- One of two side members at the base of a legless folding seat that lies on a bleacher plank. 120,000 a year.
- Datum: the middle of the 348 mm rubber skid beneath it; rear is positive.
- Skid: 20 mm wide, held by 4.8 mm blind rivets at -150, -50, 50 and 150, with a 4 mm drain hole at 163.
- Welded on top: a 10 mm rod at -173.5, and seat supports 20 mm wide at -125.5 and 67.5.
- Welded to the inner side: a 16 mm square bar at -90.5 and a 16 mm round tube at 117.5.
- Hinge cheeks lap both sides from 153 to 180.2; their inner faces are 22 mm apart there.
- Ends: each is closed by a finned plastic plug for walls of 1 to 2 mm. Its head is 2 mm thick, and the length over both heads is 365 mm.
- Loads: 780 N from the sitter, and 49 N m at the hinge when someone leans back. The plank may end ahead of the hinge.
- Outdoors, in rain. Painted after welding, about 0.1 mm thick.

The cheeks set the width at 22 mm, and a square tube gives every neighbour a flat face to weld on. I take 22 x 22 x 1.5 mm in S355 steel, sawn square and powder coated once the frame is welded.

The length is 361 mm. That carries the front rod, and it ends 0.3 mm behind the cheeks' rear edge.

The worst section is at the rearmost rivet hole, where the hinge moment meets a pierced lower wall: 49,000 N mm / 636 mm³ is about 77 MPa, far below the 355 MPa yield. That leaves room for the seat's own loads.

All holes go through the lower wall only, so the top stays closed to rain. The four rivet holes are 5.1 mm, which leaves room for paint round a 4.8 mm rivet. The 4 mm drain lines up with the skid's. Blind rivets need no access inside and no thread in a thin wall.

The model, in FreeCAD:

```python
"""Rail."""

import FreeCAD as App
import Part
from FreeCAD import Vector

TUBE, TUBE_R = 22, 2  # square tube: width and corner radius
RAIL_WALL = 1.5
DEPTH = 365
SKID_RIVETS = (-150, -50, 50, 150)
BLIND_HOLE = 5.1
DRAIN_D = 4
RAIL_DRAIN = 163
PLUG_HEAD = 2
RAIL_L = DEPTH - 2 * PLUG_HEAD


def rounded_bar(length, size, radius):
    bar = Part.makeBox(
        size, length, size, Vector(-size / 2, -length / 2, -size / 2)
    )
    edges = [e for e in bar.Edges if abs(e.tangentAt(e.FirstParameter).y) > 0.99]
    return bar.makeFillet(radius, edges)


def square_tube(length, wall, size=TUBE, radius=TUBE_R):
    bore = rounded_bar(length, size - 2 * wall, radius - wall)
    return rounded_bar(length, size, radius).cut(bore)


rivet_holes = [
    Part.makeCylinder(BLIND_HOLE / 2, TUBE, Vector(0, y, -TUBE)) for y in SKID_RIVETS
]
drain = Part.makeCylinder(DRAIN_D / 2, TUBE, Vector(0, RAIL_DRAIN, -TUBE))

rail = square_tube(RAIL_L, RAIL_WALL).cut(rivet_holes + [drain])

result = rail
Part.show(result)
```
